Two cast covers close the belt and cable rooms in a robot's elbow fork, and each needs a seal against coolant and oil. Both covers have the same outline: a circle of radius 54 and one of radius 49, 177 mm apart, joined by straight tangents.

Put the datum on the larger circle's centre, with x toward the smaller one. M4 screws pass at (218.5, 0), (176, ±41.5), (-8, ±45.5) and (-46.5, 0). The housing's machined rim is about 5 mm wide and the cover's about 4.5 mm, with a round boss at each screw on both sides, 11 mm across in the housing. Nothing but the screws presses the joint, and the covers come off for service. That makes 800 seals a year.

Coolant and oil point to nitrile rubber. I cut it by laser from 1 mm sheet, which needs no die and follows the outline exactly.

The band is 4.2 mm wide. It starts 0.3 mm inside the covers' edge, so that the squeezed rubber has somewhere to go, and ends where the cover's rim ends. The screws should press it to 0.8 mm, a fifth of its thickness.

At each of the six screws the band widens into a lug of 7 mm radius round a 4.5 mm hole. The housing's boss presses 3.25 mm of it round the hole, so coolant that creeps along a screw still meets a seal. The lugs stay inside the outer edge and don't show. The outline is symmetrical about its long axis, so the same gasket fits both covers, either face up.

The part in FreeCAD (millimetres):

```python
"""Fork gasket."""

import math
import FreeCAD as App
import Part
from FreeCAD import Vector


def polar(radius, angle, centre=(0, 0)):
    return centre[0] + radius * math.cos(math.radians(angle)), centre[1] + radius * math.sin(math.radians(angle))


def paired(points):
    """The points and their mirror images about the first axis."""
    return [(x, side * y) for x, y in points for side in ((1, -1) if y else (1,))]


GASKET_SHEET = 1
CLEAR = {3: 3.4, 4: 4.5, 5: 5.5, 6: 6.6, 10: 11}
LEG_OVAL = (54, 49, 177)  # r0, r1, length: two circles, joined by tangents
LEG_SCREWS = paired([(218.5, 0), (176, 41.5), (-8, 45.5), (-46.5, 0)])


def oval(size, inset=0.0):
    r0, r1, length = size[0] - inset, size[1] - inset, size[2]
    angle = math.degrees(math.acos((r0 - r1) / length))
    start, start_below, end, end_below = [
        Vector(x, y, 0) for x, y in paired([polar(r0, angle), polar(r1, angle, (length, 0))])
    ]
    return Part.Face(Part.Wire([
        Part.LineSegment(start_below, end_below).toShape(),
        Part.Arc(end_below, Vector(length + r1, 0, 0), end).toShape(),
        Part.LineSegment(end, start).toShape(),
        Part.Arc(start, Vector(-r0, 0, 0), start_below).toShape(),
    ]))


def discs(diameter, points, thickness):
    return [Part.makeCylinder(diameter / 2, thickness, Vector(x, y, 0)) for x, y in points]


def gasket(size, screws, thickness):
    """A rim along the oval, widened around the screws."""
    sheet = oval(size, 0.3).extrude(Vector(0, 0, thickness))
    opening = oval(size, 4.5).extrude(Vector(0, 0, thickness))
    opening = opening.cut(discs(14, screws, thickness))
    return sheet.cut(opening).cut(discs(CLEAR[4], screws, thickness)).removeSplitter()


thickness = GASKET_SHEET

result = gasket(LEG_OVAL, LEG_SCREWS, thickness)
Part.show(result)
```
